- Centres a lift-off acrylic cage sideways on a treadmill's deck, one at each side.
- Datum: the top edge of the deck's side plate, on its outer face; y from the plate's front end, z up.
- The cage's side wall stands on that edge. Its outer face lies 1 mm further out than the plate's, and this piece is bonded to it.
- The cage is set down by hand, by eye, and must find its place.
- Load: a sideways push of 100 N on the cage.
- Room: y 30 to 330, since an upright follows behind; 14 outward; z -20 to 50.
- Washed daily with the cage. 60 a year.

A plain strip bonded to the outside of the wall and hanging past its lower edge is enough. It is 5 mm acrylic, the cage's own material, so the same cement holds it; laser cut, 160 mm long and 19 mm high.

It reaches 5 mm below the plate's top edge. The lower inner edge has a 3 mm chamfer, which with the 1 mm of play catches a cage set down up to 4 mm off. Above the chamfer 2 mm of straight face does the locating.

The other 14 mm of height are for the bond. A push of 100 N just above the chamfer, 9 mm below the middle of the bond, tries to peel it off with 900 N mm. Over 160 × 14 mm that is some 0.2 MPa, so the joint is in no danger. The strip lies between y 112 and 272, clear of the upright.

The model, in CadQuery:

```python
"""Locating strip.

X runs along the deck from the strip's middle, which is at y 192 in the brief. Y is the height over the side plate's
top edge, the brief's z. Z runs outward from the cage wall's outer face, 1 mm outside the plate's.
"""

import cadquery as cq

PANEL_T = 5
LEAD_IN = 3
LOCATOR = (112, 272, -5, 14)

LOCATOR_LEN = LOCATOR[1] - LOCATOR[0]

result = (
    cq.Workplane("XY", origin=(0, LOCATOR[2], 0))
    .box(LOCATOR_LEN, LOCATOR[3] - LOCATOR[2], PANEL_T, centered=(True, False, False))
    .edges("<Y and <Z")
    .chamfer(LEAD_IN)
)
```
